Cables to the screen have to run along the arm without hanging loose. Each arm has two links, and each link gets one clip, so 200,000 a year.

The link is a powder-coated steel tube, 30 mm high and 15 mm wide, with 3 mm corner radii. The clip is pushed on over the tube's end before assembly, holds itself anywhere along it without tools or screws, and must not scratch the coating. Below the link it carries two cables of 6 mm, which the user presses in and pulls out by hand, with their plugs already fitted. Keep it within 25 mm below the tube and 3 mm to each side, because the arm folds. Office use.

A springy sleeve with a hook beneath it does both jobs in one PP moulding, which needs no fasteners and is softer than the coating.

The wall is 1.6 mm, drawn in to 1.2 mm at the ends by one degree of draft from the middle, where the mould parts. The sleeve is moulded 0.25 mm narrower than the tube on each side, and a 2 mm slit underneath lets it spread. That squeeze holds it in place.

One side wall runs on downwards and curls into a hook 14.5 mm wide inside, enough for two 6 mm cables side by side. The hook ends 19 mm below the tube. Its tip stops 3.5 mm short of the sleeve, so a cable can't fall out. Pressing one in bends the tip by 2.5 mm, which strains the plastic by less than 1%. The clip is 22 mm long.

The part in CadQuery (millimetres):

```python
"""Link clip. A slit sleeve that springs onto the link, with a cable hook below."""

import cadquery as cq

DRAFT = 1
LINK_H = 30
LINK_W = 15
LINK_R = 3
CLIP_WALL, CLIP_L, HOOK_DROP, HOOK_GAP = 1.6, 22, 19, 3.5
CLIP_SLIT = 2
CLIP_GRIP = 0.25

x, y = (LINK_W + CLIP_WALL) / 2 - CLIP_GRIP, (LINK_H + CLIP_WALL) / 2
hook_y = x + CLIP_WALL / 2 - LINK_H / 2 - HOOK_DROP

# Outer and inner faces of the sheet, and its bend radii
xo, yo = x + CLIP_WALL / 2, y + CLIP_WALL / 2
xi, yi = x - CLIP_WALL / 2, y - CLIP_WALL / 2
ri = 1
ro = ri + CLIP_WALL

slit_left = LINK_R - x
slit_right = slit_left + CLIP_SLIT
hook_end = -yo - HOOK_GAP

clip = (
    cq.Workplane("XY")
    # outside of the sleeve, round to the slit
    .moveTo(xo, hook_y)
    .lineTo(xo, yo - ro)
    .tangentArcPoint((xo - ro, yo), relative=False)
    .lineTo(ro - xo, yo)
    .tangentArcPoint((-xo, yo - ro), relative=False)
    .lineTo(-xo, ro - yo)
    .tangentArcPoint((ro - xo, -yo), relative=False)
    .lineTo(slit_left, -yo)
    .lineTo(slit_left, -yi)
    # inside of the sleeve, back to the slit
    .lineTo(ri - xi, -yi)
    .tangentArcPoint((-xi, ri - yi), relative=False)
    .lineTo(-xi, yi - ri)
    .tangentArcPoint((ri - xi, yi), relative=False)
    .lineTo(xi - ri, yi)
    .tangentArcPoint((xi, yi - ri), relative=False)
    .lineTo(xi, -yi)
    .lineTo(slit_right, -yi)
    .lineTo(slit_right, -yo)
    .lineTo(xi, -yo)
    # cable hook
    .lineTo(xi, hook_y)
    .threePointArc((0, hook_y - xi), (-xi, hook_y))
    .lineTo(-xi, hook_end)
    .lineTo(-xo, hook_end)
    .lineTo(-xo, hook_y)
    .threePointArc((0, hook_y - xo), (xo, hook_y))
    .close()
    .extrude(CLIP_L / 2, taper=DRAFT)
    .mirror("XY", union=True)
)

result = clip
```
